- Wall between the two opposite poles of a plug-in surge protector, 500 V DC.
- Datum: x up from the rail's middle, y out from its face, z from the left pole's middle. The shells' rims meet the part at z 8.1 and 9.9.
- Shells: ends x ±45, shoulders at y 42. Between them a cartridge well, x ±22.75, floor at y 18, with a key slot x 0.75 to 3.05 down to y 11.75.
- 2.5 mm rivets at (41.8, -2.2), (-41.8, 3.2) and (±26.2, 37.8).
- Terminal cages 12.8 wide at x ±35; screw heads seat at y 28.2. Wire mouths 10 wide, y 8.3 to 17.1: both poles at the top, the left pole only at the bottom.
- Spring sockets, 7.5 wide, at x ±13.2.
- One earth strip, 5.6 x 1.21, joins both poles at x -19.5, y 14.1 to 15.3. It arrives welded to a socket on each side.
- Rail latch, left pole, y -3.7 to -1.2.
- Rail EN 60715, 35 x 7.5, lips 1 thick. The shells' foot straddles it, back at y -5.4, with a fixed hook behind the upper lip.
- 20,000 a year.

With opposite poles 18 mm apart, a solid wall is surer than an air gap. I make it a 1.8 mm plate of PA6 V0 that follows the shells' outline, including the well and key slot, and ends at y 40.5 under their shoulders.

Both faces do the work of a lid. Ribs 1.5 mm high keep the cages from turning, ledges under the screw heads take the driver's push, and 4.2 mm ribs hold the sockets sideways. Tongues close the wire mouths to 10 mm, two at the top and one at the bottom left. The left face also backs the rail latch and guides its edge.

The earth strip cannot be threaded through a hole, because a socket is welded to each end. I cut a notch from x -22.6 to -6.4, open to the well, so the welded bridge drops in from the front and slides 10 mm down to its place.

All features rise straight from the two faces, so the mould needs no slides.

The part in CadQuery (millimetres):

```python
"""Surge partition. In the left pole's coordinates."""

import cadquery as cq

DRAFT = 0.5
PITCH, HALF, SIDE, WALL, NOSE = 18, 8.95, 1.8, 1.5, 22.5
ROOM = HALF - SIDE
FOOT, RECESS, HOOK, LIP_SLOT = 5.4, 17.65, 15.5, 1.2  # foot for EN 60715
LATCH_T = 2.5
LATCH_BACK = -LIP_SLOT - LATCH_T - 0.25
RIVET_D = 2.5
RIVET_EDGE = 3.2
TAIL_Y = 21
TAIL_W = 7.5
CAGE_T = 1.9
CAGE_L = 10
CAGE_W = 9
SCREW_D, SCREW_L = 5, 12
POCKET = (11.6, 37)
MOUTH = (13.1, 21.9)
MOUTH_W = 10
SURGE_END = 45
SURGE_SHOULDER = 42
SURGE_SCREW = 35
SURGE_DROP = 4.8  # the terminals lie so much deeper than TAIL_Y, POCKET and MOUTH give
SURGE_RIVET, WELL = (26.2, 37.8), 18
KEY_X, KEY_Y = (1, 2.8), 12  # off-centre rib on the cartridge's back
SURGE_RIM = (PITCH - SIDE) / 2
BLADE_X = 13.2
BLADE_T = 1.21
SOCKET_T = 0.91
EARTH_X = -19.5
EARTH_W = 5.6


def rect(x0, x1, y0, y1, ways=(1,)):
    """A rectangle on the partition's left face, at one end or both."""
    centres = [(s * (x0 + x1) / 2, (y0 + y1) / 2) for s in ways]
    return level(SURGE_RIM).pushPoints(centres).rect(x1 - x0, y1 - y0)


def both_ends(x0, x1, y0, y1):
    return rect(x0, x1, y0, y1, (1, -1))


def mirrored(*points):
    return [(s * x, y) for x, y in points for s in (1, -1)]


def level(z):
    return cq.Workplane("XY", origin=(0, 0, z))


def foot(end):
    """The back of a module, with the rail's recess and the fixed hook."""
    return [(-end, -FOOT), (-RECESS, -FOOT), (-RECESS, 0), (RECESS, 0), (RECESS, -LIP_SLOT), (HOOK, -LIP_SLOT),
            (HOOK, 3 - FOOT), (HOOK + 3, -FOOT), (end, -FOOT)]


def cage_guides(screw, drop):
    """From a side wall: ribs that keep each cage from turning, and a ledge under the screw's head that takes the driver's push."""
    head = TAIL_Y + SCREW_L - drop
    guides = both_ends(screw - 4.1, screw + 4.1, head - 2, head - 0.2).extrude(
        -(SURGE_RIM - SCREW_D / 2 - 0.5), taper=DRAFT)
    for x in (screw - 3.4, screw + 3.4):
        ribs = both_ends(x - 0.6, x + 0.6, POCKET[0] - drop + 1.5, head - 1)
        guides = guides.union(ribs.extrude(-(SURGE_RIM - CAGE_W / 2 - CAGE_T - 0.2)))
    return guides


def wire_entries(end, screw, ways, drop):
    """The tongues that close the notches in a shell's ends to a mouth."""
    play = 0.1
    mouths = rect(screw + CAGE_L / 2 + 0.3 + play, end - play, MOUTH[0] - drop + play, MOUTH[1] - drop - play, ways)
    return mouths.extrude(MOUTH_W / 2 - SURGE_RIM, taper=DRAFT)


def surge_outline(shoulder=SURGE_SHOULDER):
    tower = [(SURGE_END, SURGE_SHOULDER - 4), (SURGE_END - 4 + SURGE_SHOULDER - shoulder, shoulder), (NOSE + 0.25, shoulder), (NOSE + 0.25, WELL)]
    x0, x1, y = KEY_X[0] - 0.25, KEY_X[1] + 0.25, KEY_Y - 0.25
    return foot(SURGE_END) + tower + [(x1, WELL), (x1, y), (x0, y), (x0, WELL)] + [(-x, y) for x, y in tower[::-1]]


SURGE_RIVETS = [(SURGE_END - RIVET_EDGE, RIVET_EDGE - FOOT), (RIVET_EDGE - SURGE_END, RIVET_EDGE), *mirrored(SURGE_RIVET)]


def socket_guides():
    ribs = both_ends(BLADE_X - 7, BLADE_X + 0.2, 8.4, 9.6)
    return ribs.extrude(-(SURGE_RIM - TAIL_W / 2 - 0.15), taper=DRAFT)


SOCKET_RUN = TAIL_Y - SURGE_DROP - SOCKET_T / 2
EARTH_Y = SOCKET_RUN - SOCKET_T / 2

partition = (
    level(SURGE_RIM)
    .polyline(surge_outline(SURGE_SHOULDER - 1.5))
    .close()
    .extrude(PITCH / 2 - SURGE_RIM)
    .union(cage_guides(SURGE_SCREW, SURGE_DROP))
    .union(socket_guides())
    .union(wire_entries(SURGE_END, SURGE_SCREW, (1,), SURGE_DROP))
    .mirror("XY", (0, 0, PITCH / 2), union=True)
    .union(wire_entries(SURGE_END, SURGE_SCREW, (-1,), SURGE_DROP))
)

# The wall behind the latch
latch_backing = rect(-SURGE_END, -RECESS, -FOOT, LATCH_BACK).extrude(0.2 - SURGE_RIM, taper=DRAFT)
# guides the latch's edge
latch_guide = rect(WALL - SURGE_END, -RECESS - 1, LATCH_BACK - 0.5, -LIP_SLOT - 0.5).extrude(ROOM - SURGE_RIM)
partition = partition.union(latch_backing).union(latch_guide)

rivet_holes = level(SURGE_RIM).pushPoints(SURGE_RIVETS).circle(RIVET_D / 2 + 0.05).extrude(SIDE)
# the earth bridge slides in along this notch
earth_notch = rect(
    EARTH_X - EARTH_W / 2 - 0.3, EARTH_X + EARTH_W / 2 + CAGE_L + 0.3, EARTH_Y - BLADE_T - 0.3, WELL
).extrude(SIDE)
partition = partition.cut(rivet_holes).cut(earth_notch)

result = partition
```
